This panel closes the junction box at the rear of a robot's base and carries all its outside connections. From the centre of the box's opening, 204 mm wide and 130 high, six M4 threads lie at 0 and ±110 mm across and ±74 mm up, in a flat face that reaches about 118 mm to each side and 85 mm up and down; a rubber gasket goes between. It holds two size 16B connector housings (cut-out 35 x 86, flange 45 x 115, M4 screws on 32 x 103, latch levers that swing along their long sides), an M12 air fitting, and inside a battery board of 50 x 96 mm on two M3 screws 76 mm apart. Heavy cables are plugged in and pulled, coolant splashes it, and 300 are needed a year.

Everything bolts to one flat plate, so I laser-cut it from S235 and paint it. I choose 4 mm: the connectors' M4 screws then find nearly six turns of thread in the plate itself, with no loose nuts behind a closed box.

The plate is 234 x 164 mm and overlaps the opening by 15 mm at the sides and 17 above and below, which is the gasket's land. From the opening's centre the connectors stand at -67 and -1 mm across, both 6 mm low. That leaves 21 mm between their flanges for the levers. The board goes to the other side, centred at +75 mm, where its edge stays 2 mm inside the opening. The air fitting takes the free corner below, at +38 and -53 mm, through a 12.3 mm hole.

The part in CadQuery (millimetres):

```python
"""Connector panel. x points out of the box, y to the right as seen from outside, and z up; the centre of the box's opening is at y = 0, z = 95, and the box's face at x = 240."""

import cadquery as cq

CLEAR = {3: 3.4, 4: 4.5, 5: 5.5, 6: 6.6, 8: 9, 10: 11, 16: 18}
GASKET = 0.8


def grid_of(a, b, at=(0, 0)):
    return [(at[0] + i * a / 2, at[1] + j * b / 2) for i in (-1, 1) for j in (-1, 1)]


def shifted(spots, at):
    return [(u + at[0], v + at[1]) for u, v in spots]


BOX_X = 240
PANEL_T, PANEL_Y, PANEL_Z = 4, 117, (13, 177)
PANEL_SPOTS = [(y, z) for y in (-110, 0, 110) for z in (21, 169)]
PANEL_X = BOX_X + GASKET
SOCKETS, SOCKET_SCREWS, SOCKET_CUT = [(-67, 89), (-1, 89)], (32, 103), (35, 86)
SOCKET_SPOTS = [s for at in SOCKETS for s in grid_of(*SOCKET_SCREWS, at)]
BOARD_AT = (75, 102)
BOARD_PITCH = 76
BOARD_SPOTS = shifted([(0, -BOARD_PITCH / 2), (0, BOARD_PITCH / 2)], BOARD_AT)
AIR_INLET = (38, 42)

# the panel's outer face; local x is y, local y is z
face = cq.Workplane("YZ", origin=(PANEL_X + PANEL_T, 0, 0))

# cut-outs for size 16B housings
cutouts = face.pushPoints(SOCKETS).rect(*SOCKET_CUT).extrude(-PANEL_T).edges("|X").fillet(2)

panel = (
    face.center(0, sum(PANEL_Z) / 2)
    .rect(2 * PANEL_Y, PANEL_Z[1] - PANEL_Z[0])
    .extrude(-PANEL_T)
    .edges("|X")
    .fillet(6)
    .cut(cutouts)
    .copyWorkplane(face)
    .pushPoints(PANEL_SPOTS)
    .hole(CLEAR[4])
    .copyWorkplane(face)
    .pushPoints(BOARD_SPOTS)
    .hole(CLEAR[3])
    .copyWorkplane(face)
    .pushPoints([AIR_INLET])
    .hole(12.3)
    # Threads are plain
    .copyWorkplane(face)
    .pushPoints(SOCKET_SPOTS)
    .hole(4)
)

result = panel
```
